Equipment at the tail of a telescope tube hangs in a cage behind an adjustable plate. This part fills the gap between the two.

What it must do:
- Hold the cage's front plate exactly 89 mm behind the adjustable plate, with both faces parallel.
- Let four M8 screws, on a 144 mm square about the centre line, pass from the cage into the adjustable plate.
- Continue the 160 mm round passage that runs through both neighbours.
- Carry the loaded cage: 26 kg, centred 255 mm behind the adjustable plate, in any position from level to upright.
- Weigh between 9 and 12 kg itself, because mass here balances the front of the tube.

Conditions are outdoor air under a dome, -20 to +35 °C. Build rate: six a year.

The load is light: 26 × 9.81 × 0.255 = 65 Nm, or about 230 N on each of the two screws in tension. Since weight is welcome here, I make a solid block and not a frame of thin plates. One aluminium piece, 300 mm wide, 270 mm high over its two shallow peaks and 89 mm long, comes to about 10.7 kg.

Milling it from thick plate gives two parallel faces and the 160 mm bore without any weld to pull it out of true. At six a year that needs no tooling. The four 9 mm holes run the full length, with 17 mm of metal between them and the bore, so the long screws clamp solid material.

The upper and lower flats carry shallow grooves, 12 mm wide and 8 mm deep, three near each corner. The block is anodised.

CAD program (build123d, mm):

```python
"""Rear housing."""

import math
from build123d import *

def sin(degrees):
    return math.sin(math.radians(degrees))


def cos(degrees):
    return math.cos(math.radians(degrees))


def grid(xs, ys):
    return [(x, y) for x in xs for y in ys]


def spun(spots, angles):
    return [(x * cos(a) - y * sin(a), x * sin(a) + y * cos(a)) for a in angles for x, y in spots]


def pm(*sizes):
    return [way * s for s in sizes for way in (-1, 1)]


CLEAR = {3: 3.4, 4: 4.5, 5: 5.5, 6: 6.6, 8: 9, 10: 11, 12: 13.5}  # ISO 273
REAR_HOUSING_L = 89
CAGE_SCREWS = grid(pm(72), pm(72))
REAR_BORE_R = 80
FIN_GROOVES = pm(97, 117, 137)
REAR_SIDE = 100
REAR_PEAK = 135
FIN_GAP = 12
FIN_DEPTH = 8


def holes(d, spots):
    """Round holes in the sketch at hand."""
    with Locations(*spots):
        Circle(d / 2, mode=Mode.SUBTRACT)


def anticlockwise(points):
    return points if sum(a[0] * b[1] - a[1] * b[0] for a, b in zip(points, points[1:] + points[:1])) > 0 else points[::-1]


def outline(points, mode=Mode.ADD):
    Polygon(*anticlockwise(list(points)), align=None, mode=mode)


def near(sketch, spots, within=3):
    """The sketch's corners at those spots."""
    return [v for v in sketch.vertices() if any(math.dist((v.X, v.Y), s) < within for s in spots)]


with BuildPart() as housing:
    with BuildSketch() as plan:
        outline(spun([(150, -REAR_SIDE), (150, REAR_SIDE), (85, REAR_SIDE), (0, REAR_PEAK), (-85, REAR_SIDE)], (0, 180)))
        fillet(near(plan, grid(pm(85), pm(REAR_SIDE))), 12)
        holes(2 * REAR_BORE_R, [(0, 0)])
        holes(CLEAR[8], CAGE_SCREWS)
        with Locations(*grid(FIN_GROOVES, pm(REAR_SIDE))):
            Rectangle(FIN_GAP, 2 * FIN_DEPTH, mode=Mode.SUBTRACT)
    extrude(amount=REAR_HOUSING_L)

result = housing.part
```
